Centre housing of a small robot servo, between two covers. Greased inside, dusty outside. 50,000 a year. Datum: middle of the plan, z from the servo's underside, axes on y=0, mm.
- Body within 40.5x20.3, seams at z 10.8 and 27.8; 2 mm screws pass at ±17.95, ±7.7.
- Top cover: inside 38x17.7 at its seam, centred by this part. Bottom cover: lips 37.9x17.6 outside, up to z 11.7.
- Output wheel: 17.2 across at x 10.1, z 29.1–33.1.
- Motor at x −10.04: 17x19, face z 23.4, boss 6.15x1.2, M1.6 screws at y ±5.5.
- Its pinion, 3.6 across, z 25.4–27.4, meets a 15.3 wheel at x −1.17, z 25.75–26.75.
- Above, a hollow gear, bore 7.6, z 27.1–31.6, needs a 4x2 bush at z 29.55–31.55.
- Pin bush 6x2.3 at x −1.17, from z 23.4: 155 N.
- Bearing 12x3 at x 10.1, top z 25.4: 200 N.
- Sensor, 11 square, at x 10.1: pilot 4.5, face z 21; ear screw x 2.1, z 17.4.
- Board: top z 4.4, 2 mm screw at (2.1, −5).
- Label 32.8x14.8 each side, not proud.

Motor and gears load from opposite ends, so I make an open tube with a 2 mm deck across it. At this volume it is moulded, in PA6-GF30, cored from both ends. Two slides form the long sides with their 0.15 mm label recesses.

The hard spot is the motor's axis, where a pinion, a window and a bush share one column. A tower, 7 mm across at the deck, stands inside the hollow gear with 0.3 mm round it and holds the bush in its roof. Its side is open up to z 28.2, so the wheel can reach the pinion. In the deck below, the motor's pilot stays a whole ring of 6.2 mm.

The bearing is gripped by twelve flats, 11.92 mm across, which crush as it goes in; a full round that tight would need a closer moulding tolerance. Ribs cradle the motor and key the sensor. The board's post hangs from the deck and is tied to the wall and the bearing housing.

The model, in FreeCAD:

```python
"""Middle case."""

import math
import FreeCAD as App
import Part
from FreeCAD import Vector

LENGTH, WIDTH, HEIGHT = 40.5, 20.3, 40
CORNER_R = 1.5
LOW_SEAM, HIGH_SEAM = 10.8, 27.8
DRAFT = 0.6
SCREW_X, SCREW_Y = 17.95, 7.7
LABEL_L, LABEL_H, LABEL_R, LABEL_Z = 32.8, 14.8, 1.5, 18.7
LABEL_PLAY = 0.1
LABEL_SUNK = 0.15
ROOM_L, ROOM_W, POST_R = 38, 17.7, 2.05  # inside of the shells
LIP_T, LIP_H, LIP_PLAY, LEAD_IN = 0.8, 0.9, 0.05, 0.3
GUIDE_T, GUIDE_H, GUIDE_TO = 0.9, 3, 5  # up to this x the upper lips are higher, and find the cover before the gear pin and the hollow gear's spindle do
RIB_T = 1
INSIDE_CORNER_R, INSIDE_EDGE_R = 0.6, 0.4
SCREW_HOLE = 2.2
SCREW_PILOT = 1.7
DECK = 25.4
DECK_T = 2
PINION_2, WHEEL_3 = (0.3, 11), (0.3, 48)  # module, count
PINION_3, OUTPUT_WHEEL = (0.5, 12), (0.5, 33)
CENTRE_PLAY = 0.02
PINION_1_L = 3.2
PINION_2_L = 4.4
PINION_3_L = 7
FILM = 0.05
END_FLOAT = 0.15
BUSH_D = 6
BUSH_H = 2.3
BUSH_TIGHT = 0.04
SINTER_D = 4
SINTER_H = 2
BUSH_EDGE, TIP_RELIEF_D = 0.2, 2.6
TOWER_D, TOWER_BORE, WINDOW_X, WINDOW_TOP = 7, 4.2, 0.75, 28.2
OUTPUT_X = 10.1
BEARING_D = 12
BEARING_W = 3
RECESS_D = 10.8
RING_RELIEF = 0.2
HOUSING_T = 1.2
SEAT_FLATS = 12
FLATS_TIGHT = 0.08
MOTOR_D = 17
MOTOR_L = 19
MOTOR_BOSS_D = 6.15
MOTOR_BOSS_H = 1.2
MOTOR_SCREW_Y = 5.5
MOTOR_SCREW_HOLE = 1.8
MOTOR_RIB_X, MOTOR_RIB_H, PILOT_PLAY, ROOM_PLAY = 5, 9, 0.05, 0.15  # pilots centre motor and sensor; ribs only keep them in place
MOTOR_END_RIB_X = 3.5  # the ribs at the case's end stand clear of the screw posts
POT_W = 11
POT_H = 4.6
POT_BUSH_D = 4.5
POT_EAR_X, POT_EAR_D, POT_EAR_T, POT_RIB_X = -8, 4.2, 1, 3
SHORT_SCREW_L, TIP_ROOM = 5, 0.5
BOARD_T = 1
BOARD_POST_Y, BOARD_POST_D, BOARD_POST_CORE = -5, 3.8, 2


def pitch_d(gear):
    module, count = gear
    return module * count


MIDDLE_X = OUTPUT_X - (pitch_d(OUTPUT_WHEEL) + pitch_d(PINION_3)) / 2 - CENTRE_PLAY
MOTOR_X = MIDDLE_X - (pitch_d(WHEEL_3) + pitch_d(PINION_2)) / 2 - CENTRE_PLAY
UNDER_DECK = DECK - DECK_T
GEAR_1_Z = UNDER_DECK + BUSH_H + FILM
GEAR_3_Z = GEAR_1_Z + PINION_1_L + FILM
GEAR_TOP = GEAR_3_Z + PINION_3_L
PINION_2_Z = GEAR_TOP - PINION_2_L
TOWER_BUSH_Z = PINION_2_Z - FILM - SINTER_H
TOWER_TOP = PINION_2_Z - END_FLOAT
PILOT_D = MOTOR_BOSS_D + PILOT_PLAY
RECESS_H = BEARING_W + RING_RELIEF
POT_Z = DECK - RECESS_H - HOUSING_T
POT_EAR_Z = POT_Z - POT_H + POT_EAR_T
POT_SCREW_X = OUTPUT_X + POT_EAR_X
BOARD_TOP = UNDER_DECK - MOTOR_L
BOARD_SCREW = (POT_SCREW_X, BOARD_POST_Y)
LIP_L, LIP_W = ROOM_L - 2 * LIP_PLAY, ROOM_W - 2 * LIP_PLAY
CORNERS = [(a * SCREW_X, b * SCREW_Y) for a, b in ((1, 1), (-1, 1), (-1, -1), (1, -1))]
MOTOR_SCREWS = [(MOTOR_X, s * MOTOR_SCREW_Y) for s in (1, -1)]
UP, DOWN = Vector(0, 0, 1), Vector(0, 0, -1)


def lean(height, angle=DRAFT):
    return height * math.tan(math.radians(angle))


def edges_at(shape, z):
    """The edges that lie level at this height."""
    return [e for e in shape.Edges if abs(e.CenterOfMass.z - z) < 1e-3]


def rectangle(length, width, x=0, y=0, radius=0):
    """The corners of a rectangle about x, y, counterclockwise, each with its radius."""
    return [(x + a * length / 2, y + b * width / 2, radius) for a, b in ((1, 1), (-1, 1), (-1, -1), (1, -1))]


def drafted(plan, z, height, angle=DRAFT):
    """The square-cornered plan raised by height, or sunk if that is negative, narrowing by the draft as it goes."""
    inset = lean(abs(height), angle)
    rise = Vector(0, 0, height)
    points = [Vector(x, y, z) for x, y, radius in plan]
    walls, corners = [], []
    for i, (x, y, radius) in enumerate(plan):
        point = points[i]
        before = (point - points[i - 1]).normalize()
        after = (points[(i + 1) % len(points)] - point).normalize()
        in_before, in_after = UP.cross(before) * inset, UP.cross(after) * inset
        if radius:
            start, end = point - before * radius, point + after * radius
            far_start, far_end = start + in_before + rise, end + in_after + rise
            centre = start + after * radius
            walls.append(Part.LineSegment(start, far_start).toShape().revolve(centre, before.cross(after), 90))
        else:
            start = end = point
            far_start = far_end = point + in_before + in_after + rise
        corners.append((start, far_start, end, far_end))
    for i, (start, far_start, _, _) in enumerate(corners):
        _, _, end, far_end = corners[i - 1]
        walls.append(Part.Face(Part.makePolygon([end, start, far_start, far_end, end])))
    caps = []
    for level in (z, z + height):
        edges = [e for wall in walls for e in edges_at(wall, level)]
        caps.append(Part.Face(Part.Wire(Part.sortEdges(edges)[0])))
    return Part.makeSolid(Part.makeShell(walls + caps))


def drafted_round(radius, x, depth, angle=DRAFT):
    """A round that hangs from the deck and narrows by the draft."""
    return Part.makeCone(radius, radius - lean(depth, angle), depth, Vector(x, 0, UNDER_DECK), DOWN)


def room(length, width, radius=0):
    """The inside of a shell between the four screw posts."""
    l, w = length / 2, width / 2
    a, b = SCREW_X - POST_R, SCREW_Y - POST_R
    return [
        (l, -b, radius), (l, b, radius), (a, b, POST_R),
        (a, w, radius), (-a, w, radius), (-a, b, POST_R),
        (-l, b, radius), (-l, -b, radius), (-a, -b, POST_R),
        (-a, -w, radius), (a, -w, radius), (a, -b, POST_R),
    ]


def chamber(length, width, z, height):
    """What the core leaves hollow in a shell, with its inside corners rounded."""
    core = drafted(room(length, width, INSIDE_CORNER_R), z, height)
    return core.makeFillet(INSIDE_EDGE_R, edges_at(core, z + height))


def cored_hole(d, depth, place, way):
    """A hole with draft that starts at this place and is d across at its far end."""
    return Part.makeCone(d / 2 + lean(depth), d / 2, depth, place, way)


def mouth(d, place, size=LEAD_IN):
    """The lead-in of a hole of d that rises from this place."""
    return Part.makeCone(d / 2 + size, d / 2 - size, 2 * size, place)


def seat(place, d, depth, relief_d, relief, edge, flats=True):
    """The room for a pressed ring, down from its mouth: lead-in, seat, shoulder."""
    across = d - (FLATS_TIGHT if flats else BUSH_TIGHT)
    if flats:
        corner_r = across / 2 / math.cos(math.pi / SEAT_FLATS)
        turns = [2 * math.pi * i / SEAT_FLATS for i in range(SEAT_FLATS)]
        points = [place + Vector(corner_r * math.cos(t), corner_r * math.sin(t), 0) for t in turns]
        ring = Part.Face(Part.makePolygon(points + points[:1])).extrude(DOWN * depth)
    else:
        ring = Part.makeCylinder(across / 2, depth, place, DOWN)
    lead_in = Part.makeCone(across / 2 + edge, across / 2 - edge, 2 * edge, place, DOWN)
    shoulder = Part.makeCylinder(relief_d / 2, depth + relief, place, DOWN)
    return ring.fuse(lead_in).fuse(shoulder).removeSplitter()


def upper_lips():
    """Low beside the output wheel, high elsewhere."""
    end_y = SCREW_Y - POST_R - INSIDE_CORNER_R
    side_x = SCREW_X - POST_R - INSIDE_CORNER_R
    low = [Part.makeBox(GUIDE_T, 2 * end_y, LIP_H, Vector(LIP_L / 2 - GUIDE_T, -end_y, HIGH_SEAM))]
    guides = [Part.makeBox(GUIDE_T, 2 * end_y, GUIDE_H, Vector(-LIP_L / 2, -end_y, HIGH_SEAM))]
    for y in (LIP_W / 2 - GUIDE_T, -LIP_W / 2):
        corner = Vector(-side_x, y, HIGH_SEAM)
        low.append(Part.makeBox(2 * side_x, GUIDE_T, LIP_H, corner))
        guides.append(Part.makeBox(side_x + GUIDE_TO, GUIDE_T, GUIDE_H, corner))
    tongues = [lip.makeChamfer(RING_RELIEF, edges_at(lip, HIGH_SEAM + LIP_H)) for lip in low]
    for guide in guides:
        tops = edges_at(guide, HIGH_SEAM + GUIDE_H)
        outer = [e for e in tops if abs(e.CenterOfMass.y) > (LIP_W - LIP_T / 2) / 2 or abs(e.CenterOfMass.x) > (LIP_L - LIP_T / 2) / 2]
        tongues.append(guide.makeChamfer(LEAD_IN, outer))
    return tongues


def label_recess(side):
    """The room for the label on a long side, square to its drafted wall."""
    length, height = LABEL_L + 2 * LABEL_PLAY, LABEL_H + 2 * LABEL_PLAY
    recess = Part.makeBox(length, 2 * LABEL_SUNK, height, Vector(-length / 2, -LABEL_SUNK, -height / 2))
    recess = recess.makeFillet(LABEL_R + LABEL_PLAY, [e for e in recess.Edges if e.Length < 3 * LABEL_SUNK])
    wall_y = side * (WIDTH / 2 - lean(HIGH_SEAM - LABEL_Z))
    place = App.Placement(Vector(0, wall_y, LABEL_Z), App.Rotation(Vector(1, 0, 0), -side * DRAFT))
    return recess.transformed(place.toMatrix())


def tower(d, z, top):
    """A drafted round on the motor's axis, from z to top, that is d across at the deck."""
    return Part.makeCone(d / 2 - lean(z - DECK), d / 2 - lean(top - DECK), top - z, Vector(MOTOR_X, 0, z))


def toward_middle():
    """All that lies on wheel 1's side of the tower's window."""
    return Part.makeBox(TOWER_D, 2 * TOWER_D, HEIGHT, Vector(MOTOR_X + WINDOW_X, -TOWER_D, 0))


def pinion_room():
    """The motor's pilot, a whole ring, and above it the room under the tower's roof, open toward wheel 1."""
    base = Vector(MOTOR_X, 0, UNDER_DECK)
    height = WINDOW_TOP - UNDER_DECK
    core = Part.makeCylinder(PILOT_D / 2, DECK_T, base).common(toward_middle())
    core = core.fuse(Part.makeCylinder(PILOT_D / 2, MOTOR_BOSS_H + PILOT_PLAY, base))
    core = core.fuse(Part.makeCone(PILOT_D / 2 + LEAD_IN, PILOT_D / 2, LEAD_IN, base))
    core = core.fuse(Part.makeCone(TOWER_BORE / 2 + lean(height), TOWER_BORE / 2, height, base))
    return core.removeSplitter()


case = drafted(rectangle(LENGTH, WIDTH, radius=CORNER_R), HIGH_SEAM, LOW_SEAM - HIGH_SEAM)
for side in (1, -1):
    case = case.cut(label_recess(side))

# Motor room, lips, and the well over the gear deck, whose sides guide wheel 1 into mesh
case = case.cut(chamber(ROOM_L, ROOM_W, LOW_SEAM, UNDER_DECK - LOW_SEAM))
case = case.multiFuse(upper_lips()).removeSplitter()
case = case.cut(drafted(room(LIP_L - 2 * GUIDE_T, LIP_W - 2 * GUIDE_T), DECK, HIGH_SEAM + GUIDE_H - DECK, -DRAFT))

# Ribs that cradle the motor
added = []
for x in (MOTOR_X - MOTOR_END_RIB_X, MOTOR_X + MOTOR_RIB_X):
    rib = drafted(rectangle(RIB_T, ROOM_W + LIP_T, x), UNDER_DECK, -MOTOR_RIB_H)
    added.append(rib.cut(drafted_round(MOTOR_D / 2 + ROOM_PLAY, MOTOR_X, MOTOR_RIB_H, -DRAFT)))

# Housing of the lower bearing, joined to the board's post, and the floor under the pin's bush
housing_l, housing_w = OUTPUT_X - POT_SCREW_X, RIB_T / 2 - BOARD_POST_Y
added.append(drafted_round(BEARING_D / 2 + HOUSING_T, OUTPUT_X, UNDER_DECK - POT_Z))
added.append(drafted(rectangle(housing_l, housing_w, OUTPUT_X - housing_l / 2, -housing_w / 2), UNDER_DECK, POT_Z - UNDER_DECK))
floor = drafted_round(BUSH_D / 2 + HOUSING_T, MIDDLE_X, HOUSING_T)
added.append(floor.cut(drafted_round(MOTOR_D / 2 + ROOM_PLAY, MOTOR_X, HOUSING_T, -DRAFT)))

# Ribs that key the sensor, cross rib and screw boss
outer_w, inner_w = ROOM_W + LIP_T, POT_W + ROOM_PLAY
for x in (OUTPUT_X - POT_RIB_X, OUTPUT_X + POT_RIB_X):
    for side in (1, -1):
        key = rectangle(RIB_T, (outer_w - inner_w) / 2, x, side * (outer_w + inner_w) / 4)
        added.append(drafted(key, UNDER_DECK, POT_EAR_Z - UNDER_DECK))
added.append(drafted(rectangle(RIB_T, outer_w, POT_SCREW_X), UNDER_DECK, POT_EAR_Z - UNDER_DECK))
added.append(drafted_round(POT_EAR_D / 2, POT_SCREW_X, UNDER_DECK - POT_EAR_Z))

# Post that carries the board, cored from the deck and tied to the wall
tie_z = LOW_SEAM + LIP_H + LEAD_IN
tie_w = (ROOM_W + LIP_T) / 2 + BOARD_POST_Y
post_h = UNDER_DECK - BOARD_TOP
added.append(Part.makeCone(BOARD_POST_D / 2, BOARD_POST_D / 2 + lean(post_h), post_h, Vector(*BOARD_SCREW, BOARD_TOP)))
added.append(drafted(rectangle(HOUSING_T, tie_w, POT_SCREW_X, BOARD_POST_Y - tie_w / 2), UNDER_DECK, tie_z - UNDER_DECK))
for body in added:
    case = case.fuse(body)
case = case.removeSplitter()
case = case.cut(cored_hole(BOARD_POST_CORE, DECK - LOW_SEAM, Vector(*BOARD_SCREW, DECK), DOWN))
for place, under_head in ((Vector(POT_SCREW_X, 0, POT_EAR_Z), POT_EAR_T), (Vector(*BOARD_SCREW, BOARD_TOP), BOARD_T)):
    case = case.cut(Part.makeCylinder(SCREW_PILOT / 2, SHORT_SCREW_L - under_head + TIP_ROOM, place))
    case = case.cut(mouth(SCREW_PILOT, place))

# Bearing seat, the sensor's pilot and the socket of the pin's bush
case = case.cut(seat(Vector(OUTPUT_X, 0, DECK), BEARING_D, BEARING_W, RECESS_D, RING_RELIEF, LEAD_IN))
place = Vector(OUTPUT_X, 0, POT_Z)
case = case.cut(Part.makeCylinder((POT_BUSH_D + PILOT_PLAY) / 2, HOUSING_T, place))
case = case.cut(mouth(POT_BUSH_D + PILOT_PLAY, place))
case = case.cut(seat(Vector(MIDDLE_X, 0, DECK), BUSH_D, DECK_T, TIP_RELIEF_D, 0, BUSH_EDGE, flats=False))

# Tower over the motor pinion, which carries gear 2; its roof stays within the pilot, through which it is cored
case = case.fuse(tower(TOWER_D, DECK, TOWER_TOP).cut(toward_middle()))
case = case.fuse(tower(PILOT_D, WINDOW_TOP, TOWER_TOP)).removeSplitter()
case = case.cut(pinion_room())
case = case.cut(seat(Vector(MOTOR_X, 0, TOWER_TOP), SINTER_D, TOWER_TOP - TOWER_BUSH_Z, TIP_RELIEF_D, LEAD_IN, BUSH_EDGE))
for x, y in MOTOR_SCREWS:
    case = case.cut(Part.makeCylinder(MOTOR_SCREW_HOLE / 2, DECK_T, Vector(x, y, DECK), DOWN))
for seam, way in ((LOW_SEAM, UP), (HIGH_SEAM, DOWN)):
    for x, y in CORNERS:
        case = case.cut(cored_hole(SCREW_HOLE, (HIGH_SEAM - LOW_SEAM) / 2, Vector(x, y, seam), way))

result = case.removeSplitter()
Part.show(result)
```
